Design the piece that joins the pull handle of a hand-operated sheet-metal shear to its swinging arm. The arm ends in a flat steel tang 55 mm long, 32 mm wide and 15.2 mm thick, which may be drilled; the handle is a 20.6 mm round S355 rod, in line with the tang's centre and joined to this piece for good, whereas the tang joint is made with hand tools after the arm has been painted. Measured outwards from the tang's root, the rubber grip begins at 135 mm and its centre is at 188 mm, where a user may hang 800 N across the rod, in the plane of the tang's width; it makes up to 10 strokes a minute in a dry indoor shop, and 1,000 are needed a year.

One end is permanent and the other is fitted to a painted arm, so the rod is welded in and the tang is screwed. S235 welds readily, and the piece is turned from 38.1 mm bar, slotted and drilled, then blackened after welding.

The bar's size lets the 32 mm tang lie wholly inside. The slot is 15.35 mm wide, for 0.15 mm of play on the bare tang, and runs out at both sides so that a cutter can reach it. A coat of paint 0.06 to 0.08 mm thick on each face of the tang would take up 0.12 to 0.16 mm, and the tang might not go in, so it must be masked when the arm is painted. 

Two M8 screws, 14 and 44 mm from the mouth, pass through one cheek and the tang into threads in the other. The outer one carries 800 × 174 / 30 = 4.6 kN, or 127 MPa even if a single 36.6 mm² section takes it all. The slotted socket there sees 800 N × 144 mm / 2,075 mm³ = 56 MPa.

The end tapers to 30 mm around the rod's 20.8 mm seat, leaving a 4.6 mm ring for the weld.

The part in build123d (millimetres):

```python
"""Handle socket. Along x from its mouth; the screws go in from +z."""

from build123d import *

M6 = 6
M8 = 8
M10 = 10
CLEAR = {M6: 6.6, M8: 8.4, M10: 11}
TANG_L = 55
TANG_T = 15.2
TANG_HOLES = (14, 44)
SOCKET_D, SOCKET_L, CONE_L, CONE_D = 38.1, 84, 8, 30
SLOT_W, SLOT_L = TANG_T + 0.15, TANG_L + 1.5
HEAD_SEAT_D, HEAD_SEAT_Z = 14, 12
ROD_HOLE = 20.8
ROD_IN = 15
UP = (Align.CENTER, Align.CENTER, Align.MIN)
DOWN = (Align.CENTER, Align.CENTER, Align.MAX)

with BuildPart() as socket:
    with BuildSketch():
        Polygon((0, 0), (SOCKET_L - ROD_IN, 0), (SOCKET_L - ROD_IN, ROD_HOLE / 2), (SOCKET_L, ROD_HOLE / 2), (SOCKET_L, CONE_D / 2),
                (SOCKET_L - CONE_L, SOCKET_D / 2), (0, SOCKET_D / 2), align=None)
    revolve(axis=Axis.X)
    with BuildSketch(Plane.XZ):
        SlotCenterToCenter(2 * SLOT_L, SLOT_W)
    extrude(amount=SOCKET_D, both=True, mode=Mode.SUBTRACT)
    with Locations(*[(x, 0, 0) for x in TANG_HOLES]):
        Cylinder(M8 / 2, SOCKET_D, align=DOWN, mode=Mode.SUBTRACT)
        Cylinder(CLEAR[M8] / 2, SOCKET_D, align=UP, mode=Mode.SUBTRACT)
        with Locations((0, 0, HEAD_SEAT_Z)):
            Cylinder(HEAD_SEAT_D / 2, SOCKET_D, align=UP, mode=Mode.SUBTRACT)

result = socket.part
```
